The folding handle of a plate magazine turns on two short pins, one on the outside of each wall.
- Each pin stands on the flat outer face of a 3.2 mm aluminium wall. An M4 countersunk screw comes through from inside and reaches 7.1 mm beyond that face.
- The handle's acetal bush has an 8 mm bore before it is pressed into the handle's 10 mm hole, with 0.08 mm of interference. It covers the length from 0.3 to 9.3 mm off the wall. The handle's outer face is rounded: it lies 10.1 mm off the wall at its crest and about 9.65 mm at the lowest edge of the bush's hole, and the pin must not stand out of it.
- The handle must swing freely by its own weight.
- The pin goes in after the handle is in place, so only its outer end can be reached while the screw is tightened.
- 125 N across the pin when the handle is pulled.
- Water and ethanol; 600 a year.

Only the outer end can be reached, and a plain pin would turn with its screw. So that end has a hexagon socket, 4 mm across flats and 2.5 mm deep, for a standard key. It leaves 7.1 mm of M4 thread behind it, just the screw's reach.

The pin is turned from 303 stainless, which cuts well, needs no coating and runs clean in acetal. The socket is broached afterwards.

The diameter is 7.8 mm, 0.2 mm under the bush's bore. Pressing the bush into the handle closes the bore by about 0.08 mm, so about 0.12 mm of play is left and the handle falls by itself. At 9.6 mm long the pin supports the whole bush and ends just inside the handle's rounded face; at 10 mm it would stand about 0.35 mm out at the lowest edge of the hole. Under 125 N the bush sees about 125/(7.8 x 9) = 1.8 MPa. Both ends have 0.3 mm chamfers to enter the bore.

The model, in CadQuery:

```python
"""Pivot pin."""

import math

import cadquery as cq

PIN_D = 8
PIN_L = 9.6  # ends inside the handle's rounded face
PIN_PLAY = 0.2
KEY_AF, KEY_DEPTH = 4, 2.5  # a key holds the pivot pin while its screw is tightened

pin = (
    cq.Workplane("XY")
    .circle((PIN_D - PIN_PLAY) / 2)
    .extrude(PIN_L)
    .edges("%CIRCLE")
    .chamfer(0.3)
    .faces(">Z")
    .workplane()
    .hole(4)
)

key_r = KEY_AF / 2 / math.cos(math.pi / 6)
key_corners = [
    (key_r * math.cos(i * math.pi / 3), key_r * math.sin(i * math.pi / 3))
    for i in range(6)
]
key = (
    cq.Workplane("XY", origin=(0, 0, PIN_L))
    .polyline(key_corners)
    .close()
    .extrude(-KEY_DEPTH)
)

result = pin.cut(key)
```
